Marshals follow our racing quadcopters by a red marker on the upper deck. It must stand at least 40 mm above the deck and weigh only a few grams.

Take the deck's centre as datum, y to the rear, z = 0 on its upper face.
- The deck is a 2 mm sheet. A slot 4.8 mm wide runs in from the front edge at about y = -22 to a round end at y = -6.
- Two button screws at (±11.25, -25.25), heads 5.7 mm across and 1.65 mm high, go in after the marker.
- Below the deck, 7.4 mm sleeves stand at (±11.05, -25.05). Boards allow 6.5 mm under the sheet. The deck is set down on the sleeves with the marker already in it.
- Stay ahead of y = 10, where the antenna holder's space begins.

It should need no screws of its own. A crash may put 50 N on the tip from the side, the front or above. 400 a year.

The slot and the late screws suggest a piece that slides in and is then locked. A neck 4.3 mm wide enters the slot, and a keel with wings 22 mm across holds it from below. The wings clear the sheet by 0.3 mm at their roots and press on it by 0.1 mm at their tips, where they can spring. They reach 3.1 mm under the sheet. The 3 mm foot's corners end 0.07 mm behind the screw heads, locking it.

The blade rises to 45.5 mm, raked back and tapering from 15.6 to 6.6 mm wide. It is hollowed from the front to a 1.6 mm web with two windows, to save mass.

It is nylon powder printed in PA12 and dyed red. It lies on its back, so the layers run along both the blade and the wings.

A sideways 50 N at the tip tips the foot on its edge, 11.4 mm out, and pulls the opposite wing up against the sheet, 9.8 mm out. Each takes 50 x 45.5 / (11.4 + 9.8) = 107 N. That gives 107 x 9.8 / 49 = 21 MPa of bending in the neck, and 1.5 of pull. The wing's root is 16.2 mm long and 2.8 mm thick, a section modulus of 21 mm³, and gets 107 x 7.65 / 21 = 39 MPa. PA12 holds about 45 along its layers, so both hold, but the wing has little to spare. Printed on its side, the part would take those 39 MPa across the layers, where PA12 holds less.

The part in CadQuery (millimetres):

```python
"""Fin."""

import math
import cadquery as cq

PLATE_T = 2
KEEL_SLOT_W = 4.8
KEEL_SLOT_END = -6
PRINT_PLAY, LEAD_IN = 0.25, 0.4  # on each side
SHEET_PLAY = 0.3  # on the top plate's thickness, wherever a print is too stiff to spring
NIP = 0.1
FOOT = [(11.4, -23.5, 4), (11.4, -6.5, 3), (0, -0.2, 6)]  # half
FOOT_T, FOOT_EDGE_R = 3, 1
BLADE_ROOT = (15.6, 10.4, -15.5, 1.5)  # width, depth, y, corner radius
BLADE_TIP = (6.6, 5.4, -2.5, 2.4)
FIN_H, TIP_R, BLADE_BLEND = 45.5, 2, 1.8
SCOOP_HALF, SCOOP_TOP, SCOOP_TOP_HALF = 5.3, 42, 1.5
WEB_T, WEB_WINDOW_R = 1.6, 1.4
WEB_WINDOWS = [(5, 13), (19.5, 29.5)]  # from, to
KEEL_NOSE_Y, KEEL_NOSE_D, KEEL_T = -21.8, 5.6, 2.8
KEEL_THROAT = (-20.2, 1)  # y and radius, where the wings leave the nose
KEEL_WING = [(11, -18.5, 2), (11, -9, 3), (5, -4, 2)]  # half


def both_sides(half):
    """The corners of a whole outline from those at x >= 0."""
    return half + [(-x, y, r) for x, y, r in reversed(half) if x]


def outline(workplane, corners):
    """A closed wire of straights and tangent arcs, from corners (x, y, radius)."""
    points = [cq.Vector(x, y) for x, y, _ in corners]
    bends = []
    for k, (here, (_, _, radius)) in enumerate(zip(points, corners)):
        back, on = (points[k - 1] - here).normalized(), (points[(k + 1) % len(points)] - here).normalized()
        half_angle = back.getAngle(on) / 2
        reach = radius / math.tan(half_angle)
        middle = here + (back + on).normalized() * (radius / math.sin(half_angle) - radius)
        bends.append((here + back * reach, middle, here + on * reach))
    last = bends[-1][2]
    wire = workplane.moveTo(last.x, last.y)
    for start, middle, end in bends:
        if (start - last).Length > 1e-6:
            wire = wire.lineTo(start.x, start.y)
        if (end - start).Length > 1e-6:
            wire = wire.threePointArc(middle, end)
        last = end
    return wire.close()


def beyond(origin, normal):
    """A block that fills the side of a plane its normal points to."""
    plane = cq.Plane(origin, (1, 0, 0), normal)
    return cq.Workplane(plane).rect(2 * FIN_H, 2 * FIN_H).extrude(FIN_H)


back = [y + depth / 2 for _, depth, y, _ in (BLADE_ROOT, BLADE_TIP)]
lean = (back[1] - back[0]) / (FIN_H - FOOT_T)
taper = (SCOOP_HALF - SCOOP_TOP_HALF) / (SCOOP_TOP - FOOT_T)
neck = KEEL_SLOT_W - 2 * PRINT_PLAY
nose, span = KEEL_NOSE_D / 2, max(x for x, _, _ in KEEL_WING)
tail = KEEL_SLOT_END - PRINT_PLAY


def opening(low, high):
    corners = both_sides([(SCOOP_HALF - taper * (z - FOOT_T), z, WEB_WINDOW_R) for z in (low, high)])
    return outline(cq.Workplane("XZ"), corners).extrude(FIN_H, both=True)


# open to the front; a web stays at the back
scoop = opening(FOOT_T, SCOOP_TOP).intersect(beyond((0, back[0] - WEB_T, FOOT_T), (0, -1, lean)))

# Keel: its wings clear the top plate at their roots, and their raised tips press on it
# The front screws' heads lock the foot, and the camera mount's sleeves stand ahead of the wings
plan = both_sides([(nose, KEEL_NOSE_Y - nose, nose), (nose, *KEEL_THROAT), *KEEL_WING])
dish = [(span / 2, -PLATE_T - SHEET_PLAY, 0), (span - 3 * LEAD_IN, NIP - PLATE_T, 0), (span, 0, 0)]
keel = (
    outline(cq.Workplane("XY", origin=(0, 0, NIP - PLATE_T)), plan)
    .extrude(-KEEL_T - SHEET_PLAY - NIP)
    .faces("|Z")
    .edges()
    .chamfer(LEAD_IN)
    .cut(outline(cq.Workplane("XZ"), both_sides(dish)).extrude(FIN_H))
)

# Foot
fin = (
    outline(cq.Workplane("XY"), both_sides(FOOT))
    .extrude(FOOT_T)
    .faces(">Z")
    .edges()
    .fillet(FOOT_EDGE_R)
)
for side in (1, -1):  # a lead-in under each rear edge, to ride up onto the deck
    outward = cq.Vector(side * (FOOT[2][1] - FOOT[1][1]), FOOT[1][0]).normalized()
    normal = (cq.Vector(0, 0, 1) - outward).toTuple()
    fin = fin.intersect(beyond((0, FOOT[2][1], LEAD_IN), normal))

# Blade, raked back, with a round tip
sections = [
    cq.Sketch().rect(width, depth).vertices().fillet(radius).moved(cq.Location(cq.Vector(0, y, z)))
    for z, (width, depth, y, radius) in ((FOOT_T, BLADE_ROOT), (FIN_H, BLADE_TIP))
]
blade = cq.Workplane("XY").placeSketch(*sections).loft().faces(">Z").edges().fillet(TIP_R)
fin = fin.union(blade)
foot_top = fin.faces("|Z").faces(">Z[1]").val()
fin = fin.newObject(foot_top.innerWires()[0].Edges()).fillet(BLADE_BLEND)
fin = fin.cut(scoop)
for low, high in WEB_WINDOWS:
    fin = fin.cut(opening(low, high))

# The keel's neck slides into the top plate's slot from the front
fin = fin.union(
    cq.Workplane("XY")
    .center(0, (KEEL_NOSE_Y + tail - neck / 2) / 2)
    .slot2D(tail + neck / 2 - KEEL_NOSE_Y, neck, 90)
    .extrude(-PLATE_T - SHEET_PLAY)
)
fin = fin.union(keel)

result = fin
```
